A drone's arms are thin carbon tubes, 16 mm outside, and each is gripped at four places between a lower block and this upper half. With the tube's axis as datum, the lower block ends 0.5 mm below it and has M3 threads 12.5 mm to each side; a flat plate lies 12 mm above the axis and, at three of the four places, is also screwed down on the tube's centreline by an M3 screw. At the tube's outer end, a foot plate is held by M2 screws that run parallel to the tube, 7.5 mm to each side and 7 mm up. A hard landing lifts the tube against one cap with about 400 N; the place is outdoors and damp, and 320 caps are needed a year.

Three hundred and twenty small pieces a year, with threads in two directions and a true 16 mm bore, suit milling from 6061-T6 bar. Printed plastic would creep under the screws and lose its grip. Anodising keeps the damp off.

The cap is 6 mm long and 31 mm wide over its ears, which are 5 mm thick. Below them it narrows to 20.6 mm, so that the clamp screws pass outside the body. Its lower face stops 0.5 mm above the axis. With the block's 0.5 mm this leaves a 1 mm gap, so the screws close on the tube and not on metal.

A tapped M3 hole in the crown takes the plate's screw, and two M2 threads along the tube take the foot. One shape so serves every place.

Two hollows, 1.2 mm deep, lighten the top between the screw pads. The crown is 4 mm thick, and the thread takes half its length along the tube, so the clamp screws are tightened to a set torque.

CAD program (CadQuery, mm):

```python
"""Clamp cap. Upper half of a tube clamp; the tube lies along z, and y is up."""

import math
import cadquery as cq

TUBE_D = 16
CLAMP_T, CLAMP_HALF, CLAMP_WAIST, CLAMP_PITCH, CLAMP_GAP = 6, 15.5, 10.3, 12.5, 0.5
CAP_TOP = 12
EAR_T = 5
SCALLOP_R, SCALLOP_DEPTH, CLAMP_FILLET = 4.5, 1.2, 1.6
FOOT_SCREWS = [(x, y) for y in (7, -7) for x in (-7.5, 7.5)]


def both_sides(half):
    """A closed outline from its +x half, given from the bottom up."""
    return [*half, *((-x, y) for x, y in reversed(half))]


def clamp_scallops(level):
    """The two hollows between a clamp's three screw pads."""
    y = level + math.copysign(SCALLOP_R - SCALLOP_DEPTH, level)
    return (
        cq.Workplane("XY")
        .pushPoints([(side * CLAMP_PITCH / 2, y) for side in (1, -1)])
        .circle(SCALLOP_R)
        .extrude(CLAMP_T / 2, both=True)
    )


cap = (
    cq.Workplane("XY")
    .polyline(both_sides([(CLAMP_WAIST, CLAMP_GAP), (CLAMP_WAIST, CAP_TOP - EAR_T), (CLAMP_HALF, CAP_TOP - EAR_T), (CLAMP_HALF, CAP_TOP)]))
    .close()
    .extrude(CLAMP_T / 2, both=True)
    .edges("|Z")
    .filter(lambda e: abs(e.Center().x) < CLAMP_PITCH and e.Center().y > CLAMP_GAP + 1)
    .fillet(CLAMP_FILLET)
)
cap = cap.cut(cq.Workplane("XY").circle(TUBE_D / 2).extrude(CLAMP_T / 2, both=True))
cap = cap.cut(clamp_scallops(CAP_TOP))
cap = cap.cut(cq.Workplane("XY").pushPoints(FOOT_SCREWS[:2]).circle(1).extrude(CLAMP_T, both=True))

top = cq.Workplane("XZ", origin=(0, CAP_TOP, 0))
cap = cap.cut(top.pushPoints([(CLAMP_PITCH, 0), (-CLAMP_PITCH, 0)]).circle(1.6).extrude(CAP_TOP))
cap = cap.cut(top.circle(1.5).extrude(CAP_TOP))

result = cap
```
